Two drag chains run side by side on a robot, and the outer one must be held off its sheet-metal post so that they don't rub. From the post's face, the inner chain reaches out to 20.1 mm, and a tray lip stands at 72.4 mm; the outer chain is 36 mm wide. Its end lug is 24 mm long and 30 mm high, with two holes for M4 screws 16 mm apart, one above the other, and the post has matching M4 threads. Chain and cables load the lug with about 30 N. One part per robot makes 600 a year.

The chain has to start between 20.1 and 36.4 mm from the post. I choose 30 mm, which leaves 9.9 mm to the inner chain and 6.4 mm to the tray's lip.

The rest follows the lug: a block of 24 x 30 mm supports its whole face. Two 4.5 mm holes, 16 mm apart, go straight through, so the lug's own screws reach the post and the block needs no thread. The load acts 48 mm from the post, 30 x 48 = 1.4 N m, and puts less than 100 N into the upper screw.

A solid piece of 6061 bar, sawn and drilled in a jig, needs no setup beyond that. A bent bracket would save some grams but bring back the flexibility that the block avoids.

The part in build123d (millimetres):

```python
"""Chain spacer."""

from build123d import *

CUT = Mode.SUBTRACT
UP = (Align.CENTER, Align.CENTER, Align.MIN)
CLEARANCE = {3: 3.4, 4: 4.5, 5: 5.5, 6: 6.6, 8: 9, 10: 11}
CHAIN_H = 30
CHAIN_LUG = 24
LUG_PITCH = 16
CHAIN_SPACER = 30


def across(width, middle=0):
    return middle - width / 2, middle + width / 2


def rounds(d, zs, places=(Location(),), mode=Mode.ADD):
    with Locations(*[place * Pos(0, 0, min(zs)) for place in places]):
        Cylinder(d / 2, abs(zs[1] - zs[0]), align=UP, mode=mode)


with BuildPart() as spacer:
    Box(CHAIN_LUG, CHAIN_H, CHAIN_SPACER, align=UP)
    rounds(CLEARANCE[4], (0, CHAIN_SPACER), [Pos(0, y) for y in across(LUG_PITCH)], CUT)

result = spacer.part
```
